Inside the female end of a 250 V mains cord, this part keeps three spring contacts apart and shields them from PVC melt at 160 to 190 °C, which is later moulded round it to a nose 23 × 15.8 mm with upper corners cut 5.2 mm at 45°; leave 1 mm of cover. From the nose's face, pins of 2 × 4 mm enter through slots of 3 × 5.2 mm at x ±7, z −2 and x 0, z +2 mm, each contact has leaves moving within 4.4 × 4 mm at the box and 3.9 × 4 mm at their tips, 5.3 mm in, and a box 4.4 × 6.8 mm (corner radius 1.5 mm) from 13.8 to 17.2 mm, and a cap closes the back at 19.6 mm with plugs of the box's outline reaching in to 17.2 mm, over the contacts' necks, open channels 4.4 mm wide and 2.6 mm high that run out at the back along the box's floor. The cap's two hooks, 2.4 mm wide, catch 0.7 mm deep above the outer poles, 6.65 mm ahead of its plate and 5.3 mm above the pin axis; 500,000 housings are needed yearly, and a pin may drag its contact forward with 50 N.

Glass-filled, flame-retardant PBT stays stiff in the hot melt. The part is injection moulded with every chamber open along the pin axis, so it needs no slides.

A funnel narrows from 3 × 5.2 to 2.5 × 4.5 mm and centres each pin. Behind it the leaves have a room 4.4 × 4.8 mm, which its draft narrows to 4.2 × 4.6 mm at the front. That is lower than the contact's box, so a 1 mm step above and below stops the box from being dragged forward.

The seat's lower half fits the contact's box and neck without clearance, to keep melt out; the upper half leaves 0.1 mm at each side and 0.2 mm at the roof for assembly. Walls are about 1.2 mm, but 0.9 to 1 mm over the seat's roof. A 3 mm bridge joins the chambers and fills the gap between them, leaving 2.5 mm of plastic between neighbouring boxes. Lips 0.7 mm high on the two outer chambers take the cap's hooks, and a 0.3 mm chamfer leads in at each mouth.

The part in CadQuery (millimetres):

```python
"""Contact housing. Three bridged chambers, each with a funnel, a low room for the leaves and a seat for box and plug"""

import cadquery as cq

POLE_PITCH, EARTH_OFFSET = 14, 4
POLES = [(-POLE_PITCH / 2, -EARTH_OFFSET / 2), (POLE_PITCH / 2, -EARTH_OFFSET / 2), (0, EARTH_OFFSET / 2)]
CORE_DRAFT = 0.55
SKIN = 1.5  # PVC in front of the housing
SLOT_W = 3
SLOT_H = 5.2
STRIP_T = 0.5
BEND_R = 1
BOX_W = 4.4
BOX_H = 6.8
BOX_Y = 13.8
OUTER_R = BEND_R + STRIP_T
HOUSING_END, WALL, BRIDGE_T, BRIDGE_R, LEAD_IN, SEAT_PLAY = 19.6, 1.2, 3, 0.4, 0.3, 0.1
CHAMBER_H, CHAMBER_R, THROAT_W, THROAT_H, FUNNEL_L, THROAT_L, END_PLAY = 4.8, 0.6, 2.5, 4.5, 0.8, 1.2, 0.2
CAP_T = 1.4
LIP_W = 3.2
LIP_H = 0.7
LIP_L = 6.5
CHAMBER_Y = SKIN + FUNNEL_L + THROAT_L
LIP_Z = BOX_H / 2 + WALL + LIP_H


def across(y):
    """The plane across an end at y; its normal points to the mating face."""
    return cq.Workplane("XZ", origin=(0, y, 0))


def rounded(width, height, radius):
    """A rectangle with rounded corners."""
    return cq.Sketch().rect(width, height).vertices().fillet(radius)


def box_section(grow=0):
    """The outside of a contact's box, larger by grow all round."""
    return rounded(BOX_W + 2 * grow, BOX_H + 2 * grow, OUTER_R + grow)


def lips():
    """A lip on each outer chamber."""
    lip = (
        across(HOUSING_END + CAP_T)
        .pushPoints([(x, z + LIP_Z - LIP_H) for x, z in POLES[:2]])
        .rect(LIP_W, 2 * LIP_H)
        .extrude(CAP_T + LIP_L, taper=CORE_DRAFT)
    )
    cap = across(HOUSING_END).rect(2 * POLE_PITCH, 2 * POLE_PITCH).extrude(-2 * CAP_T)
    return lip.cut(cap)


def lead_in():
    """The chamfer at each chamber's mouth."""
    return across(HOUSING_END).pushPoints(POLES).placeSketch(box_section(LEAD_IN)).extrude(LEAD_IN, taper=45)


def housing_blank():
    length = HOUSING_END - SKIN
    chambers = (
        across(HOUSING_END)
        .pushPoints(POLES)
        .placeSketch(rounded(BOX_W + 2 * WALL, CHAMBER_H + 2 * WALL, CHAMBER_R + WALL))
        .extrude(length, taper=CORE_DRAFT)
    )
    bridge = across(HOUSING_END).rect(POLE_PITCH, BRIDGE_T).extrude(length, taper=CORE_DRAFT)

    # The outline round the seats, with the bridge's corners filleted
    depth = HOUSING_END - BOX_Y + WALL
    outline = (
        across(HOUSING_END)
        .pushPoints(POLES)
        .placeSketch(box_section(WALL))
        .extrude(depth)
        .union(across(HOUSING_END).rect(POLE_PITCH, BRIDGE_T).extrude(depth))
        .edges("|Y")
        .filter(lambda e: abs(abs(e.Center().z) - BRIDGE_T / 2) < 0.01)
        .fillet(BRIDGE_R)
        .faces(">Y")
        .val()
        .outerWire()
    )
    seats = across(HOUSING_END).add(outline).toPending().extrude(depth, taper=CORE_DRAFT)

    return chambers.union(bridge).union(seats).union(lips()).cut(lead_in())


def funnels():
    """The funnels and throats behind the nose's slots, which lead the pins to the leaves."""
    part = across(CHAMBER_Y).pushPoints(POLES).rect(THROAT_W, THROAT_H).extrude(THROAT_L)
    for x, z in POLES:
        funnel = (
            cq.Workplane("XZ", origin=(x, SKIN, z))
            .rect(SLOT_W, SLOT_H)
            .workplane(offset=-FUNNEL_L)
            .rect(THROAT_W, THROAT_H)
            .loft(ruled=True)
        )
        part = part.union(funnel)
    return part


def seat_room():
    """The lower half cradles a contact and shuts on its neck against the melt; the upper half leaves box and plug their play."""
    depth = HOUSING_END - BOX_Y + END_PLAY
    lower_half = (
        across(HOUSING_END)
        .pushPoints([(x, z - BOX_H / 2) for x, z in POLES])
        .rect(BOX_W + 2 * WALL, BOX_H)
        .extrude(depth)
    )
    play = (
        across(HOUSING_END)
        .pushPoints([(x, z + SEAT_PLAY) for x, z in POLES])
        .placeSketch(box_section(SEAT_PLAY))
        .extrude(depth)
        .cut(lower_half)
    )
    return across(HOUSING_END).pushPoints(POLES).placeSketch(box_section()).extrude(depth).union(play)


leaf_room = (
    across(BOX_Y - END_PLAY)
    .pushPoints(POLES)
    .placeSketch(rounded(BOX_W, CHAMBER_H, CHAMBER_R))
    .extrude(BOX_Y - END_PLAY - CHAMBER_Y, taper=CORE_DRAFT)
)

result = housing_blank().cut(seat_room()).cut(leaf_room).cut(funnels())
```
